This is the backbone of a hand-lowered sea frame. Measure x from its centreline and z from its foot.

- A sampling sheet is clamped behind it and needs at least 75 x 340 mm open. The clamp frame will copy your opening. Its eleven M6 bolts sit at x = 0 and ±32.5 for z = 21 and 442, at x = ±65 for z = 40 and 235, and at x = -65, z = 428.
- Two housing brackets stand on the front at z = 346 and 416, each on M6 screws at x = 60 and 75. All bolts wear 8 mm insulating sleeves.
- The housing's head sweeps over the top at z = 517.6, and its nut reaches in to x = 94.
- A 4 mm line pulls 115 N at the top centre, or round the right side. A gloved hand needs 100 x 30 mm.

It soaks in sea water for weeks. We need ten a year.

The plate must be light, resist sea water and be kind to hand and line. I use 4 mm 5052 aluminium, laser-cut, its edges rounded with a router, then anodised and coated.

The outline is 172 x 516 mm, which stays 1.6 mm under the sweeping head. The window is 88 x 386 mm and leaves 42 mm rails, wide enough for both bracket screws. Above it is a 120 x 34 mm hand slot, then a 14 mm rope hole with 7 mm of metal over it. The line's 115 N bends the 28 mm bar above the slot: 115 × 120 / 4 = 3,450 N mm over 457 mm³ at the hole is about 8 MPa.

Outline, window, slot and rope hole are rounded 1.5 mm on both faces, so that they don't cut hand, line or coating. The bolt holes stay sharp, at 8.5 mm for the 8 mm sleeves. The corners are cut off by 35 mm at the foot and 22 mm at the top, so that no square corner catches.

CAD program (build123d, mm):

```python
"""Frame plate, drawn flat: y is the height above its foot (the brief's z), and its back face lies on z = 0."""

from build123d import *

FRAME_W, FRAME_H = 172, 516
PLATE_T = 4
TOP_CUT, FOOT_CUT, CORNER_R = 22, 35, 3
EDGE_R = 1.5
WINDOW_W, WINDOW_H, WINDOW_R, RAIL = 88, 386, 4, 42
WINDOW_Z, WINDOW_TOP = RAIL + WINDOW_H / 2, RAIL + WINDOW_H
GRIP_W, GRIP_H, GRIP_Z = 120, 34, FRAME_H - 45
ROPE_HOLE, ROPE_HOLE_Z = 14, FRAME_H - 14
BOLT_HOLE = 8.5  # for the sleeves of the washers, which keep the stainless M6 bolts off the aluminium
BOLT_X, BOLT_PITCH, BOLT_TOP_Z, BOLT_FOOT_Z = 65, 32.5, 442, 21
PROBE_BOLT, TIE_BOLT = (-BOLT_PITCH, BOLT_TOP_Z), (0, BOLT_TOP_Z)
HEX_BOLTS = [(BOLT_PITCH, BOLT_TOP_Z), (-BOLT_X, WINDOW_TOP), (-BOLT_X, WINDOW_Z), (BOLT_X, WINDOW_Z), (-BOLT_PITCH, BOLT_FOOT_Z), (BOLT_PITCH, BOLT_FOOT_Z)]
CAP_SCREWS = [(-BOLT_X, RAIL - 2), (0, BOLT_FOOT_Z), (BOLT_X, RAIL - 2)]
BRACKET_ZS = (346, 416)
BRACKET_SCREW_XS = (60, 75)
RETAINER_BOLTS = [PROBE_BOLT, TIE_BOLT, *HEX_BOLTS, *CAP_SCREWS]
BRACKET_SCREWS = [(x, z) for z in BRACKET_ZS for x in BRACKET_SCREW_XS]


def frame_outline(height, top_cut):
    half = FRAME_W / 2
    right = [(half - FOOT_CUT, 0), (half, FOOT_CUT), *([(half, height - top_cut), (half - top_cut, height)] if top_cut else [(half, height)])]
    with BuildSketch() as outline:
        Polygon(*right, *[(-x, y) for x, y in reversed(right)], align=None)
        fillet(outline.vertices(), CORNER_R)
        with Locations((0, WINDOW_Z)):
            RectangleRounded(WINDOW_W, WINDOW_H, WINDOW_R, mode=Mode.SUBTRACT)
    return outline.sketch


with BuildPart() as plate:
    with BuildSketch():
        add(frame_outline(FRAME_H, TOP_CUT))
        with Locations((0, GRIP_Z)):
            SlotOverall(GRIP_W, GRIP_H, mode=Mode.SUBTRACT)
        with Locations((0, ROPE_HOLE_Z)):
            Circle(ROPE_HOLE / 2, mode=Mode.SUBTRACT)
    extrude(amount=PLATE_T)
    fillet(plate.edges().filter_by(Plane.XY), EDGE_R)
    with Locations(*RETAINER_BOLTS, *BRACKET_SCREWS):
        Hole(BOLT_HOLE / 2)

result = plate.part
```
